We need one support that holds live bars off earthed steel all over a 12 kV cell. There are 24 in a cell, so 7,200 a year. Its foot stands on 4 mm steel, at the narrowest a channel web 70 wide, with a 13.5 hole on the support's axis; an M12 bolt comes 21 through it. On the other end, on the same axis, lies a flat bar 8 or 10 thick, held by an M12 bolt that reaches up to 22 in. Live metal must stay at least 120 from steel through air. The tests are 42 kV for a minute and 75 kV impulse, in dusty indoor air. Supports hang and lie. In a short circuit the bars push each other with 2.1 kN/m, and the worst-placed support carries 0.7 m: 1,500 N sideways at the bar.

The part has to insulate, carry a bolt at each end and take a side load, so I cast it in epoxy round two brass M12 inserts. At 7,200 a year a mould pays.

It is 130 high, 10 more than the air gap asks. Six ribs, 76 across on a 56 core, lengthen the path over the surface to about 220, or 18 mm per kV at 12 kV. The mould parts along the axis, so the ribs' flanks lean 2 in their 10 of height, and their tips are rounded to 2.

Each insert's seat is 24 across and 32 deep, which leaves 66 of solid resin between them. The foot is the weakest section: 1,500 N x 134 mm = 201 N m, on a 56 round less the 24 seat, gives 12 MPa. That is low for cast epoxy. Both ends are alike, so it can't be fitted upside down.

The part in OpenSCAD (millimetres):

```openscad
// Post insulator.

$fn = 96;

POST_H = 130;
POST_CORE = 56;
POST_SHED = 76;
POST_SHEDS = 6;
INSERT_M12 = [24, 32];  // outside, length

SHED_END = 17.5;  // from each end face to the middle of the nearest rib
SHED_ROOT = 9;    // rib thickness at the core
SHED_TIP = 5;     // rib thickness at the rim
SHED_R = 2;

eps = 0.01;

// Half section of a drafted rib with a rounded tip; its flanks run on into the core.
module shed(core, shed) {
    run = (shed - core) / 2;
    inner = SHED_ROOT - SHED_TIP / 2;
    offset(r = SHED_R) offset(delta = -SHED_R)
        polygon([
            [core / 2 - run, -inner],
            [shed / 2, -SHED_TIP / 2],
            [shed / 2, SHED_TIP / 2],
            [core / 2 - run, inner]
        ]);
}

// Ribs from the first one's middle to the last one's.
module sheds(core, shed, reach, count) {
    for (k = [0 : count - 1])
        translate([0, reach[0] + k * (reach[1] - reach[0]) / (count - 1)])
            shed(core, shed);
}

// Blind seat in an end face; way is the face's outward direction along Z.
module insert_seat(insert, face, way) {
    outside = insert[0];
    long = insert[1];
    translate([0, 0, way > 0 ? face - long : face - eps])
        cylinder(d = outside, h = long + eps);
}

difference() {
    rotate_extrude() {
        square([POST_CORE / 2, POST_H]);
        sheds(POST_CORE, POST_SHED, [SHED_END, POST_H - SHED_END], POST_SHEDS);
    }
    insert_seat(INSERT_M12, 0, -1);
    insert_seat(INSERT_M12, POST_H, 1);
}
```
